A pedal robot's brake rod must let the driver's foot run 70 mm ahead of the robot, and this tube is the sliding half that goes along with the foot. Measured from its front end, a screwed-in head with an M20 × 1 thread reaches 9 mm inside. Against that head rests the 18.8 mm wide, 4 mm long head of a 15 mm plunger, followed by a buffer 17.5 mm wide and 8 long. At its rear the tube runs on the plunger in a wrapped bush, 15 × 17 × 12 mm. The plunger pushes directly on the screwed head, so the tube itself only has to stop the slide, at up to 500 N when the driver stamps. Sixty a year.

The length is a sum: 9 mm for the screwed head, 4 for the plunger's, 8 for the buffer and 70 of slide make 91. A 2 mm lip and the 12 mm bush bring it to 105 mm.

The lip ends the slide. Its 15.5 mm bore clears the plunger by 0.25 mm a side, and the buffer lands on it: 500 / (π × 17 × 2) = 5 MPa in shear.

The main bore is 19 mm, just over the plunger's head. An outside of 22 mm leaves a 1.5 mm wall, and 1 mm round the fine thread, which is enough because the push bypasses the tube.

A 4 mm vent, 25 mm from the front, lets air in and out as the tube slides. 6061-T6 bar is drilled out and tapped from the front, then bored for the bush at the rear.

CAD program (CadQuery, mm):

```python
"""Front sleeve. Slides on the plunger; the lip behind its bush ends the slide."""

import cadquery as cq

LEAD_IN = 0.5
PLUNGER_D = 15
PLUNGER_BUSH_D = 17
PLUNGER_BUSH_L = 12
SLEEVE_D = 22
SLEEVE_L = 114
VENT_D = 4
VENT_IN = 34
SLEEVE_BORE = 19
SLEEVE_THREAD = 20
SLEEVE_HEAD_L = 9
SLEEVE_HEAD_IN = 9
BRAKE_SLIDE = 70
PLUNGER_HEAD = (18.8, 4)
BUFFER = (14.5, 17.5, 8)

FRONT_BARREL_L = SLEEVE_L - SLEEVE_HEAD_L
PLUNGER_ROOM = SLEEVE_HEAD_IN + PLUNGER_HEAD[1] + BUFFER[2] + BRAKE_SLIDE


def sleeve_barrel(length, thread, room):
    """z = 0 is the end that is screwed shut, where the 1 mm wall round the fine thread bears 15 kN."""
    return (
        cq.Workplane("XY")
        .circle(SLEEVE_D / 2)
        .extrude(length)
        .edges("%CIRCLE")
        .chamfer(0.3)
        .cut(cq.Workplane("XY").circle(SLEEVE_THREAD / 2).extrude(thread + 2))
        .cut(cq.Workplane("XY").circle(SLEEVE_BORE / 2).extrude(room))
    )


vent = (
    cq.Workplane("XZ", origin=(0, 0, VENT_IN - SLEEVE_HEAD_L))
    .circle(VENT_D / 2)
    .extrude(-SLEEVE_D / 2)
)

result = (
    sleeve_barrel(FRONT_BARREL_L, SLEEVE_HEAD_IN, PLUNGER_ROOM)
    .faces(">Z")
    .workplane()
    .cboreHole(PLUNGER_D + 0.5, PLUNGER_BUSH_D, PLUNGER_BUSH_L)
    .faces(">Z")
    .edges(cq.selectors.RadiusNthSelector(0))
    .chamfer(LEAD_IN)
    .cut(vent)
)
```
